Filament passes through this piece from a cooled heat sink into a heater block at up to 420 °C. It must join the two firmly and let little heat up.

Measure along the axis from the nozzle's flat end, z = 0, which seals against this piece inside the block. The block's M6 × 1 thread continues to its top face at z = 5 mm. The sink's underside is at z = 9.5 mm, with an M6 × 1 thread 13.5 mm deep or less. A PTFE liner, 4 mm outside and 2 mm inside, stands on your upper end in the sink and must stay below 260 °C.

Filament is 1.75 mm and pushed with up to 45 N. Nozzles are tightened to 2 N·m, with a spanner on the block. Two per printer, 800 a year.

Low conduction and strength at 420 °C point to stainless steel; 303 turns well from hexagon bar, and the bar supplies the spanner flats.

Only 4.5 mm lies between block and sink. Of that, 2 mm is a 7 mm hexagon that tightens against the sink, and 2.5 mm is the neck, turned down to 3 mm round the 2 mm bore. The neck's 3.9 mm² passes about 0.016 × 3.9 × 350 / 2.5 = 9 W. The 45 N push loads it with 11 MPa.

The neck is weak in torsion: 2 N·m would give about 470 MPa, so the spanner on the block is essential.

The lower thread is 5 mm long and ends flush with the block. The upper stud is 12 mm long, to hand its heat to the sink before the liner begins. A relief behind its thread lets the hexagon seat. The bore opens to 2.8 mm at the top, so a filament's end does not catch.

The model, in build123d:

```python
"""Heat break. Its hexagon is tightened against the sink; the thin neck keeps the heat in the block."""

import math
from build123d import *

FILAMENT_BORE = 2
HOT_THREAD = 6
HOT_HEX, HOT_RELIEF, FUNNEL = 7, (4.7, 1.6), 2.8  # across flats; diameter and width behind a thread; mouth of the filament's bore
BREAK = (5, 2.5, 2, 12)
BREAK_NECK = 3
LOW = (Align.CENTER, Align.CENTER, Align.MIN)
CUT = Mode.SUBTRACT
UP = (0, 0, 1)
DOWN = (0, 0, -1)
REAR = (1, 0, 0)
LEFT = (0, 1, 0)


def at(x, y, z, way=UP, x_way=None):
    """A place whose z axis points along way."""
    return Location(Plane((x, y, z), x_dir=x_way or (LEFT if way[0] else REAR), z_dir=way))


def taper(points, d, depth, way=DOWN):
    """Cuts a cone that is d across at each point."""
    with Locations(*[at(*point, way) for point in points]):
        Cone(d / 2, 0, depth, align=LOW, mode=CUT)


def outline(points, mode=Mode.ADD):
    """A polygon in a sketch, whichever way round its points run."""
    points = [tuple(point)[:2] for point in points]
    area = sum(a[0] * b[1] - b[0] * a[1] for a, b in zip(points, points[1:] + points[:1]))
    return Polygon(*(points if area > 0 else points[::-1]), align=None, mode=mode)


def turned(points):
    """The half section of a round piece about z, from (diameter, z) points."""
    with BuildSketch(Plane.XZ) as section:
        outline([(d / 2, z) for d, z in points])
    return section.sketch


def solid_of(profile):
    """The half section between the axis and an outside profile of (diameter, z) points."""
    return turned([(0, profile[0][1]), *profile, (0, profile[-1][1])])


def groove(d, start, end, outside=100):
    """Cuts a groove about z down to the diameter d."""
    revolve(turned([(d, start), (outside, start), (outside, end), (d, end)]), Axis.Z, mode=CUT)


HOT_CORNERS = 8.2  # the hexagons' chamfers run out here


def hot_stud(end, shoulder):
    """The profile of a thread M6 x 1, from its end to the corners of the hexagon behind it."""
    way = math.copysign(1, shoulder - end)
    return [(HOT_RELIEF[0], end), (HOT_THREAD, end + way * (HOT_THREAD - HOT_RELIEF[0]) / 2), (HOT_THREAD, shoulder), (HOT_HEX - 0.2, shoulder), (HOT_CORNERS, shoulder + way * 0.4)]


def hexagon_bar(across, length):
    """Trims a turned piece to the bar that it is made of."""
    with BuildSketch() as section:
        RegularPolygon(across / 2, 6, major_radius=False)
    extrude(section.sketch, length, mode=Mode.INTERSECT)


BREAK_STUDS = hot_stud(sum(BREAK), sum(BREAK[:3])), hot_stud(0, sum(BREAK[:2]))

upper, lower = BREAK_STUDS
with BuildPart() as tube:
    revolve(solid_of(upper + lower[::-1]), Axis.Z)
    hexagon_bar(HOT_HEX, sum(BREAK))
    groove(BREAK_NECK, BREAK[0], sum(BREAK[:2]))
    groove(HOT_RELIEF[0], sum(BREAK[:3]), sum(BREAK[:3]) + HOT_RELIEF[1])
    Hole(FILAMENT_BORE / 2)
    taper([(0, 0, sum(BREAK))], FUNNEL, FUNNEL / 2)

result = tube.part
```
